The wrist of a prosthetic hand is turned by hand and then locked. A sprung pin in the forearm's collar does the locking: it enters one of five holes in a flange on the hand. Distances are from the flange's face, backward into the collar.
- Flange: 3 mm thick, holes 3.1 mm across, 15 mm from the wrist's axis.
- Collar: a 5 mm bore, from 0.5 to 16 mm, in line with the hole.
- Spring: 4.5 mm outside, 7 mm long when locked, standing on the bore's floor.
- Release: a knob with an M2.5 stem enters from the side at 5.5 mm and draws the pin back 3 mm.
- The lock must hold 4 N m about the wrist's axis.
- Sweat and tap water get in.
- 120 pins a year.

Four newton metres at a 15 mm radius put 267 N across the pin where it enters the flange. In a 3 mm nose that is 38 MPa of shear and about 120 MPa of bending, which suits stainless 303. It also turns well and needs no coating in water.

The nose is 2.8 mm long, so the 3 mm draw frees it with 0.2 mm to spare. Its end has a 0.5 mm chamfer to find the hole. Behind it the body is 4.92 mm across, a sliding fit in the bore, and its shoulder stops on the flange. The body is 9 mm long: the bore's 16 mm less the spring's 7.

An M2.5 thread goes right through the body at 5.5 mm. It is drilled and tapped in a jig after turning.

The part in build123d (millimetres):

```python
"""Detent pin."""

from build123d import *

DETENT_PIN, DETENT_NOSE = (4.92, 9), (3, 2.8, 0.5)  # diameter, length, chamfer
KNOB_AT = -5.5
UP = (Align.CENTER, Align.CENTER, Align.MIN)
DOWN = (Align.CENTER, Align.CENTER, Align.MAX)

(body, length), (nose, reach, lead) = DETENT_PIN, DETENT_NOSE
with BuildPart() as pin:
    Cylinder(body / 2, length, align=DOWN)
    Cylinder(nose / 2, reach, align=UP)
    chamfer(pin.edges().sort_by(Axis.Z)[-1], lead)
    with Locations((0, 0, KNOB_AT)):
        Cylinder(2.5 / 2, 2 * body, rotation=(0, 90, 0), mode=Mode.SUBTRACT)

result = pin.part
```
